This worm drives a rotary table's bronze wheel. Stations run along its axis from the wheel's centre toward the input gear.

- Wheel: 60 teeth, module 4, pitch diameter 241, axis 142 away and square to the worm's.
- Needle bearing: bore 25, fixed at −80 to −60.
- Bearing pair: bore 25, 154 to 184, then a locknut M25 × 1.5, 7 wide.
- Seal sleeve and gear: bore 22, 193 to 238, held from the end; key 6 × 6 × 16 centred at 227.
- It enters from the gear side through a 56 tunnel.
- Backlash: moving the worm 1 mm toward the needle bearing must take up 0.02. The bearing pair moves along, by up to 6 mm.
- 24 Nm, 2,000 rpm, 7.8 kN thrust, in oil.
- The shop cannot grind flanks.
- 50 a year.

Backlash is set by shifting the worm, so its two flanks have different leads, 12.747 and 12.495. The thread thickens by 0.252 / 12.6 = 0.02 for each millimetre of length.

Flanks cannot be ground. The worm is therefore turned and threaded to size in 31CrMoV9 and nitrided, which hardens it with little distortion. Only the journals and the gear's seat are ground, up to undercuts.

One start gives 60:1. The thread is 76 long, six turns, so it stays in full mesh over the 6 mm of travel. Its 51 outside passes the 56 tunnel.

The front journal runs on to station −51, 9 beyond the needle bearing. That covers the travel, the undercut and 1 to spare; a journal ending at the bearing would jam on the first adjustment.

A 32 mm neck forms the shoulder for the bearing pair. The shaft ends 0.5 inside the gear, so a washer on the M6 end thread clamps gear and sleeve. At the keyway, an 18.5 core alone would see 19 MPa from 24 Nm.

CAD program (CadQuery, mm):

```python
"""Worm."""

from math import acos, asin, cos, pi, radians, tan
import cadquery as cq

PITCH = {6: 1}
TAP_DRILL = {6: 5}
SPIGOT_PLAY = 0.02
RELIEF_W, RELIEF_DEPTH = 2, 0.5  # undercuts at ground shoulders
PRESSURE_ANGLE = radians(20)
WORM_MODULE, WHEEL_TEETH, WORM_PITCH_D, WORM_CENTRES = 4, 60, 43, 142
LEAD_ANGLE = asin(WORM_MODULE / WORM_PITCH_D)
WHEEL_PITCH_D = WORM_MODULE * WHEEL_TEETH / cos(LEAD_ANGLE)
LEAD_SPLIT = 0.01
WORM_BACKLASH = 0.02
WORM_OD, WORM_ROOT_D, WORM_THREAD_L, WORM_NECK_D, JOURNAL_D = 51, 33, 76, 32, 25
NEEDLE, NEEDLE_AT = (JOURNAL_D, 32, 20), -80  # stations along the worm from the wheel's centre
THRUST, THRUST_AT = (JOURNAL_D, 52, 15), 154  # 7205 B pair
ADJUSTER_TRAVEL = 6
LOCKNUT_AT = THRUST_AT + 2 * THRUST[2]
GEAR_BORE = 22
GEAR_SEAT = 193
GEAR_BACK = 238
SHAFT_KEY_W = 6
SHAFT_KEY_L = 16
SHAFT_KEY_SINK = 3.5
GEAR_KEY_AT = 227


def groove(d0, d1, start, end):
    return cq.Workplane("XY", origin=(0, 0, start)).circle(d1 / 2).circle(d0 / 2).extrude(end - start)


def relief(d, z, way):
    """The grinding wheel's undercut at a shoulder; it runs from z along way (1 or -1), in a shaft or a bore."""
    return groove(d - 2 * RELIEF_DEPTH, d + 2 * RELIEF_DEPTH, *sorted((z, z + way * RELIEF_W)))


def shaft_keyway(z):
    return (
        cq.Workplane("YZ", origin=(GEAR_BORE / 2 - SHAFT_KEY_SINK, 0, z))
        .slot2D(SHAFT_KEY_L, SHAFT_KEY_W, 90)
        .extrude(SHAFT_KEY_W)
    )


def involute(angle):
    return tan(angle) - angle


def base_radius(module, teeth, helix=0.0):
    return module * teeth / 2 / (cos(helix) ** 2 + tan(PRESSURE_ANGLE) ** 2) ** 0.5


def worm_flank(side):
    """Lead and angle of the worm's flank that faces side (1 or -1), and its station on the root cylinder.

    Both flanks have the wheel's base pitch, so each rolls on a pitch circle of its own."""
    base_r = base_radius(WORM_MODULE, WHEEL_TEETH, LEAD_ANGLE)
    rolling_r = WHEEL_PITCH_D / 2 * (1 + side * LEAD_SPLIT)
    angle = acos(base_r / rolling_r)
    half_gap = rolling_r * (pi / 2 / WHEEL_TEETH + involute(angle) - involute(acos(2 * base_r / WHEEL_PITCH_D)))
    at_root = half_gap - WORM_BACKLASH / 2 + (WORM_CENTRES - rolling_r - WORM_ROOT_D / 2) * tan(angle)
    return 2 * pi * rolling_r / WHEEL_TEETH, angle, side * at_root


def worm_groove(turn):
    """One turn of the gap between the worm's two flanks."""
    depth, rails = (WORM_OD - WORM_ROOT_D) / 2 + 0.5, []
    for side, thread, rise in ((1, turn, 0), (1, turn, depth), (-1, turn + 1, depth), (-1, turn + 1, 0)):
        lead, angle, at_root = worm_flank(side)
        start = at_root - side * rise * tan(angle) + thread * lead
        helix = cq.Wire.makeHelix(lead, lead, WORM_ROOT_D / 2 + rise, center=cq.Vector(0, 0, start))
        rails.append(helix.Edges()[0])
    walls = [cq.Face.makeRuledSurface(a, b) for a, b in zip(rails, rails[1:] + rails[:1])]
    ends = [
        cq.Face.makeFromWires(cq.Wire.makePolygon(points, close=True))
        for points in ([rail.startPoint() for rail in rails], [rail.endPoint() for rail in rails])
    ]
    return cq.Solid.makeSolid(cq.Shell.makeShell(walls + ends)).fix()


WORM_TAIL, WORM_END = NEEDLE_AT - 3, GEAR_BACK - 0.5


def worm_blank():
    half, seat, neck = WORM_THREAD_L / 2, GEAR_BORE - SPIGOT_PLAY, NEEDLE_AT + NEEDLE[2] + ADJUSTER_TRAVEL + RELIEF_W + 1
    journal_r, neck_r, worm_r, seat_r = JOURNAL_D / 2, WORM_NECK_D / 2, WORM_OD / 2, seat / 2
    blank = (
        cq.Workplane("XZ")
        .polyline([
            (0, WORM_TAIL),
            (journal_r - 1.5, WORM_TAIL), (journal_r, WORM_TAIL + 1.5),
            (journal_r, neck),
            (neck_r - 1, neck), (neck_r, neck + 1),
            (neck_r, -half),
            (worm_r - 3, -half), (worm_r, -half + 3),
            (worm_r, half - 3), (worm_r - 3, half),
            (neck_r, half),
            (neck_r, THRUST_AT),
            (journal_r, THRUST_AT),
            (journal_r, GEAR_SEAT - 1), (journal_r - 1, GEAR_SEAT),
            (seat_r, GEAR_SEAT),
            (seat_r, WORM_END - 0.5), (seat_r - 0.5, WORM_END),
            (0, WORM_END),
        ])
        .close()
        .revolve(360, (0, 0, 0), (0, 1, 0))
    )
    for d, z, way in ((JOURNAL_D, neck, -1), (JOURNAL_D, THRUST_AT, 1), (seat, GEAR_SEAT, 1)):
        blank = blank.cut(relief(d, z, way))
    # run-out of the M25 x 1.5 thread
    return blank.cut(groove(JOURNAL_D - 2.3, JOURNAL_D + 1, LOCKNUT_AT - 2.5, LOCKNUT_AT + 0.5))


worm = worm_blank()
for turn in range(-4, 4):
    worm = worm.cut(cq.Workplane(obj=worm_groove(turn)))
worm = worm.cut(shaft_keyway(GEAR_KEY_AT))

# Blind thread, drilled three pitches deeper
worm = worm.faces(">Z").workplane(origin=(0, 0, WORM_END)).hole(6, 14)
worm = worm.faces(">Z").workplane(origin=(0, 0, WORM_END)).hole(TAP_DRILL[6], 14 + 3 * PITCH[6])

result = worm
```
